This is the wall with the loading hatch, on a drone's cargo box. Measure up the wall's slope from the middle of its foot.
- The side walls' outer faces cut its plane 297 mm to each side at the foot and draw in by 0.342 mm for each millimetre up. The roof's plane is at 463.8 mm. The neighbouring sheets are 0.8 mm thick, and bonded strips about 22 mm wide will cover the joints.
- The hatch is a flat panel 174 x 193 mm with its lower edge at 173 mm. It lies flush in the wall and swings outward about that edge.
- A turn button that keeps it shut pivots on an M3 screw at 378 mm.
- The floor's sill is taped to the inside near the foot, and may pull down with 50 N.
- Sun, rain and -10 to 50 C.
- 60 a year.

The load is small, so weight decides. I cut the wall from 0.8 mm ASA sheet, which stands the weather and bonds to the strips. The narrowest section is level with the top of the hatch opening, where 164 mm of width remain: 50 / (164 x 0.8) = 0.4 MPa.

The outline is a trapezium, 590.6 mm wide at the foot, 274.4 mm at the top and 462.2 mm high. Its sides and top stand back 1.6 mm from the corner lines, so that square-cut edges don't collide with the next sheets.

The opening is 176 x 195 mm, which leaves the hatch 1 mm all round for cutting errors and for heat. Its corners have a 1 mm radius, as a sharp one would start a crack. The button's 3.4 mm hole has over 9 mm of sheet between it and the opening.

The part in CadQuery (millimetres):

```python
"""Front wall."""

from math import cos, hypot, radians, tan
import cadquery as cq

M3_CLEAR = 3.4
BOX_X = 297
WALL_Z = 32
ROOF_Z = 480
SIDE_LEAN = 19.5
END_LEAN = 15
SKIN = 0.8
BOX_H = ROOF_Z - WALL_Z
SEAM = 1.6
HATCH_W = 174
HATCH_LOW = 173
HATCH_H = 193
HATCH_GAP = 1
HATCH_TOP = HATCH_LOW + HATCH_H
BUTTON_AT = HATCH_TOP + 12


def wall_shape(foot, lean, other_lean):
    """Of a wall that is 2 x foot wide and leans so: the length of its slope, and how much a side draws in along it."""
    return BOX_H / cos(radians(lean)), tan(radians(other_lean)) * cos(radians(lean))


def wall_corners(foot, lean, other_lean, inset, height=None):
    slope, taper = wall_shape(foot, lean, other_lean)
    half, top = foot - inset * hypot(1, taper), height or slope - SEAM
    return [(-half, 0), (half, 0), (half - taper * top, top), (taper * top - half, top)]


END_WALL = (BOX_X, END_LEAN, SIDE_LEAN)
OPENING = HATCH_W / 2 + HATCH_GAP

hatch = (
    cq.Workplane("XY")
    .center(0, HATCH_LOW + HATCH_H / 2)
    .rect(2 * OPENING, HATCH_H + 2 * HATCH_GAP)
    .extrude(SKIN)
    .edges("|Z")
    .fillet(1)
)

wall = (
    cq.Workplane("XY")
    .polyline(wall_corners(*END_WALL, SEAM))
    .close()
    .extrude(SKIN)
    .cut(hatch)
    .faces(">Z")
    .workplane(origin=(0, BUTTON_AT, 0))
    .hole(M3_CLEAR)
)

result = wall
```
